- Bottom rear member in the frame of a parylene machine's vapour generator, a floor-standing cabinet used indoors.
- It joins two 38 mm square corner posts, 1,676 mm apart inside. Its underside lies 86 mm above the floor, its outer face flush with the posts.
- Measured from its middle, to the right seen from the front, cross members butt on its inner face at -292, +304 and +684 mm. A mullion stands on it at 0, and a floor sheet rests on its inner edge.
- Two M12 levelling feet rise through threaded plates under it, at ±822 mm and 26 mm in from the outer face. Fully raised, they end 138 mm above the floor.
- Two rear sheets are held by M5 screws at ±135, ±435 and ±735 mm, 105 mm above the floor.
- Load: half of an estimated 315 kg, so 1,550 N, spread between castors 1,512 mm apart.
- 25 a year.

The sill is a beam between the castors, a tie between the posts and a screw rail for the rear sheets.

I use S235 square tube, 38 × 38 × 2.5 mm, so that it ends flush with the posts. The bending moment is 1,550 × 1.512 / 8 = 293 N m. With a section modulus of about 3,700 mm³ that gives 79 MPa, a third of the yield stress.

It is sawn square to 1,676 mm, drilled in a jig, welded in and powder coated with the frame.

The 13 mm foot holes pass through both walls. A raised foot ends 14 mm above the sill, so a closed top wall would stop it. The thread is in the plate below, and the sill only needs clearance.

Six 7 mm holes in the outer wall take M5 rivet nuts, because 2.5 mm of steel holds only three turns of an M5 thread. They lie at mid-height, where bending stress is lowest.

The model, in OpenSCAD:

```openscad
// Rear sill. The origin is the tube's middle and z points up. The outer face
// is toward -y, so x runs to the left seen from the cabinet's front.

$fn = 96;

TUBE = 38;
TUBE_R = 4;
TUBE_WALL = 2.5;
GEN_L = 1752;
HALF = TUBE / 2;
GEN_X = GEN_L / 2;
GEN_SPAN = GEN_L - 2 * TUBE;
FOOT_AT = [54, 26];
REAR_SCREW = [422, 300];
REAR_X = GEN_X - HALF - REAR_SCREW[0];
CLEAR_M12 = 13;
RIVET_NUT_HOLE_M5 = 7;
eps = 0.1;

module rounded_rectangle(wide, high, r) {
    offset(r = r)
        square([wide - 2 * r, high - 2 * r], center = true);
}

module frame_tube(length, wide = TUBE, high = TUBE) {
    rotate([90, 0, 90])
        linear_extrude(height = length, center = true)
            difference() {
                rounded_rectangle(wide, high, TUBE_R);
                rounded_rectangle(wide - 2 * TUBE_WALL, high - 2 * TUBE_WALL, TUBE_R - TUBE_WALL);
            }
}

module foot_holes(span) {
    for (side = [-1, 1])
        translate([side * (span / 2 + TUBE - FOOT_AT[0]), FOOT_AT[1] - HALF, 0])
            cylinder(d = CLEAR_M12, h = TUBE + 2 * eps, center = true);
}

// Through the outer wall only
module rear_sheet_holes() {
    for (side = [-1, 1], k = [-1, 0, 1])
        translate([side * REAR_X + k * REAR_SCREW[1], 0, 0])
            rotate([90, 0, 0])
                cylinder(d = RIVET_NUT_HOLE_M5, h = HALF + eps);
}

difference() {
    frame_tube(GEN_SPAN);
    foot_holes(GEN_SPAN);
    rear_sheet_holes();
}
```
